A 42 mm gear motor sits inside a sealed plastic box, behind a round port of 46.6 mm bore, and a part is needed to hold it there from inside with its screws covered. On the shaft's axis, the gearbox has a 25 mm spigot and four M3 holes on a 35 mm circle; ribs in the port stop 2 mm below its mouth, and a plastic cap closes the mouth, with four 4 mm pegs, 1.8 mm long, on a 35.6 mm circle, midway between the screws. The motor's torque of up to 5 N m must reach the pegs; the space is dry, and 40,000 are needed a year.

The ribs and the cap leave a slot 2 mm deep, so the part is a flat disc of 2 mm steel, clamped between them. It is 46.4 mm across and drops into the port. Steel keeps the motor's screws tight where plastic would creep. As the space is dry, galvanised sheet is enough, and at this volume one compound die pierces and blanks it in a stroke.

The centre hole is 25.1 mm and fits the gearbox's spigot. Four 3.4 mm holes take the M3 screws, and four of 4.1 mm take the pegs. At 5 N m each peg carries 5 / (4 x 0.0178) = 70 N, about 10 MPa on its side, which suits a plastic peg. The narrowest web between holes is 3.2 mm, wider than the sheet is thick, so it punches cleanly.

The part in FreeCAD (millimetres):

```python
"""Motor plate."""

import math
import FreeCAD as App
import Part
from FreeCAD import Vector

PORT_D = 46.6
MOUNT_T, MOUNT_PEG = 2, (4, 17.8)  # steel plates hold the motors from inside, so that no screw passes the wall; pegs: diameter and radius
SPIGOT_D = 25
GEAR_PCD = 35


def polar(r, angle):
    return Vector(r * math.cos(math.radians(angle)), r * math.sin(math.radians(angle)), 0)


GEAR_HOLES = [polar(GEAR_PCD / 2, 90 * k) for k in range(4)]
MOUNT_PEGS = [polar(MOUNT_PEG[1], 45 + 90 * k) for k in range(4)]
MOTOR_PLATE_D = PORT_D - 0.2
MOTOR_PLATE_HOLES = [(SPIGOT_D + 0.1, Vector(0, 0, 0)), *[(3.4, at) for at in GEAR_HOLES], *[(MOUNT_PEG[0] + 0.1, at) for at in MOUNT_PEGS]]

plate = Part.makeCylinder(MOTOR_PLATE_D / 2, MOUNT_T)
for d, at in MOTOR_PLATE_HOLES:
    plate = plate.cut(Part.makeCylinder(d / 2, MOUNT_T + 2, at - Vector(0, 0, 1)))

result = plate
Part.show(result)
```
